The drone's electronics sit on its upper plate and need a cover that keeps rain out, lets warm air out and lets satellite signals in. We build 60 a year.

Datum: plate centre and top face, x right, y rearward. Inside are a round board, 136 across, with its top at 12; a 12 mm wide bracket, 115 long, lying diagonally with its top at 45; and a 40 x 40 satellite receiver in the middle, up to 56. The plate has M3 nuts at (14, -80), (80, 14), (-14, 80) and (-80, -14). Masts, 8 mm across flats, stand at (-14, -80) and (14, 80).

An 8 mm aerial fixed to the bracket rises through the roof at (-34, -22), and the cover lifts off over it. A 36 mm warning lamp with an M8 stem goes on the front left side, about 33 up.

Metal would blind the receiver, and a mould won't pay at 60 a year, so this is sintered PA12, painted.

An octagon gives the lamp a flat seat. It's 150 mm across the foot, which clears the masts' hexagons by 1 mm at a flat but only 0.4 mm at a corner as they're screwed on, and 67 mm high, leaving about 9 mm above the receiver. The wall is about 1.6 mm, stiffened by ribs 8 mm wide and 1 mm proud along the eight corners.

Warm air collects at the top, so a 30 x 2.5 mm slot sits in each side at 54 mm, just under the rim. Rain driven through a slot lands on a shelf level with its lower edge. Behind that stands a wall 2.25 mm higher than the slot's top, so the water runs back out. Printing makes this gutter in one piece with the shell.

Four 2 mm thick lugs take the M3 screws. The roof hole is 9.5 mm, for a rubber bush round the aerial, and the lamp's hole is 8.4 mm.

The part in CadQuery (millimetres):

```python
"""Dome."""

import math
import cadquery as cq

CLEAR = {2: 2.4, 2.5: 2.9, 3: 3.4}
DOME = [(0, 75), (14, 75), (56, 56.5), (57, 58), (60, 58), (67, 46)]  # height, half width over the facets
DOME_WALL, DOME_RIB_W, DOME_RIB = 1.6, 8, 1
DOME_LUG, LUG_D, LUG_T = (14, -80), 10, 2
DOME_VENT, DOME_VENT_Z = (30, 2.5), 54
GUTTER_HALF, GUTTER_TOP, GUTTER_T = 52, 57.5, 1.2
STUB_AT = (-34, -22)
STUB_HOLE = 9.5
BEACON_FACET = 225
BEACON_Z = 33
STEM_HOLE = 8.4

DOME_SLOPE = math.degrees(math.atan2(DOME[1][1] - DOME[2][1], DOME[2][0] - DOME[1][0]))


def dome_half(z):
    return DOME[1][1] - (z - DOME[1][0]) * math.tan(math.radians(DOME_SLOPE))


def facet(angle, z):
    """A workplane on one of the dome's sloping facets, with z outward."""
    turn = cq.Location((0, 0, 0), (0, 0, 1), angle)
    return cq.Workplane(cq.Plane(turn * cq.Location((dome_half(z), 0, z), (0, 1, 0), 90 - DOME_SLOPE)))


def octagon(half, z):
    radius = half / math.cos(math.radians(22.5))
    corners = [math.radians(22.5 + 45 * k) for k in range(8)]
    return (
        cq.Workplane("XY", origin=(0, 0, z))
        .polyline([(radius * math.cos(a), radius * math.sin(a)) for a in corners])
        .close()
    )


def faceted(rows, grown=0):
    wires = [octagon(half + grown, z).val() for z, half in rows]
    return cq.Workplane(obj=cq.Solid.makeLoft(wires, True))


def ring(outer, inner, z, height):
    return octagon(outer, z).extrude(height).cut(octagon(inner, z).extrude(height))


sill = DOME_VENT_Z - DOME_VENT[1] / 2
bars = (
    cq.Workplane("XY")
    .polarArray(0, 22.5, 45, 4, fill=False)
    .box(4 * DOME[0][1], DOME_RIB_W, DOME[-1][0], centered=(True, True, False))
)
ribs = faceted(DOME[:3], DOME_RIB).intersect(bars)
lug = (
    cq.Workplane("XY", origin=(DOME_LUG[0], DOME_LUG[1] + LUG_D / 2, 0))
    .slot2D(2 * LUG_D, LUG_D, 90)
    .extrude(LUG_T)
    .faces(">Z")
    .workplane(origin=(*DOME_LUG, 0))
    .hole(CLEAR[3])
)

dome = faceted(DOME).union(ribs)
for k in range(4):
    dome = dome.union(lug.rotate((0, 0, 0), (0, 0, 1), 90 * k))
dome = dome.cut(
    faceted(
        [*DOME[:3], (DOME[4][0] - 1, DOME[2][1] - 1), (DOME[5][0] - DOME_WALL, DOME[5][1] + 1)],
        -DOME_WALL - 0.1,
    )
)

# Warm air leaves under the rim; a gutter behind the slots turns rain out again
dome = dome.union(ring(dome_half(sill) - DOME_WALL / 2, GUTTER_HALF, sill, -GUTTER_T))
dome = dome.union(ring(GUTTER_HALF, GUTTER_HALF - GUTTER_T, GUTTER_TOP, sill - GUTTER_T - GUTTER_TOP))
vent = (
    cq.Workplane("YZ", origin=(GUTTER_HALF + 1, 0, DOME_VENT_Z))
    .rect(*DOME_VENT)
    .extrude(10)
    .edges("|X")
    .fillet(1)
)
for k in range(8):
    dome = dome.cut(vent.rotate((0, 0, 0), (0, 0, 1), 45 * k))

for place, d in (
    (facet(BEACON_FACET, BEACON_Z), STEM_HOLE),
    (cq.Workplane("XY", origin=(*STUB_AT, DOME[-1][0])), STUB_HOLE),
):
    dome = dome.cut(place.circle(d / 2).extrude(2 * DOME_WALL, both=True))

result = dome
```
